We ship a two-person air shower on a skid, and I need the cross member near its rear end. Measure everything from the middle of the cabin.

Three runners carry it. They are 40 mm wide and 105 high, with their middles at 0 and 600 mm to either side. The cabin is 1,240 wide; the middle of this member lies 853 mm to the rear.

Two M10 x 35 bolts hold this end of the cabin down in transit, 507.5 mm to either side and 875 to the rear. They come down through 1.2 mm of steel. Their washers, 20 mm across and 2 thick, and 8.4 mm nuts sit under the member.

The cabin weighs up to about 583 kg and has eight cross channels, one of which lies on this member: 583 x 9.81 / 8 = 715 N. We need 200 a year.

This board has to join the cabin to the runners at two bolts that do not fall on its centreline. It is pine, cross cut from a 100 x 15 mm board and drilled.

At 1,240 mm its ends finish flush with the outer runners. The bolts lie at 875 and the board's middle at 853, so both holes sit 22 mm toward the rear, and the board must be laid that way round. That leaves 28 mm from hole centre to edge, and the 20 mm washer bears wholly on wood. The holes are 11 mm, 0.5 clear all round the bolt.

The thickness suits the bolt: 1.2 + 15 + 2 + 8.4 = 26.6 mm of its 35. It is also strong enough. Half the load in the middle of one 600 mm span gives 358 x 600 / 4 = 53,700 N·mm, and over 100 x 15² / 6 = 3,750 mm³ that is 14 MPa, against the 24 MPa of common graded pine.

The part in CadQuery (millimetres):

```python
"""Rear drilled slat. The origin is the middle of its underside, 853 mm to the rear of the cabin's middle; y points to the rear."""

import cadquery as cq

SIDES = (-1, 1)
WIDTH = 1240
WALL = 225  # thickness of a side cabinet
CLEAR = {3: 3.4, 4: 4.5, 5: 5.5, 6: 6.6, 8: 9, 10: 11, 16: 17.5}  # ISO 273 medium
SKID_L, SKID_SHIFT = 2210, -10
SLAT_W, SLAT_T, SLATS = 100, 15, 12
SLAT_Y = [SKID_SHIFT + (SKID_L - SLAT_W) * (n / (SLATS - 1) - 0.5) for n in range(SLATS)]
CHANNEL_PITCH = 250
CHANNELS = 8
ANCHOR_X, ANCHOR_Y = (WIDTH - WALL) / 2, CHANNEL_PITCH * (CHANNELS - 1) / 2  # the transit bolts, in the cabin's holes for its M10 floor anchors


def transit_holes(end):
    """In the second slat from the skid's front (-1) or rear (1)"""
    return [(side * ANCHOR_X, round(end * ANCHOR_Y - SLAT_Y[1 if end < 0 else -2])) for side in SIDES]


def make_skid_slat():
    return cq.Workplane("XY").box(WIDTH, SLAT_W, SLAT_T, centered=(True, True, False))


end = 1

result = (
    make_skid_slat()
    .faces(">Z")
    .workplane(origin=(0, 0, 0))
    .pushPoints(transit_holes(end))
    .hole(CLEAR[10])
)
```
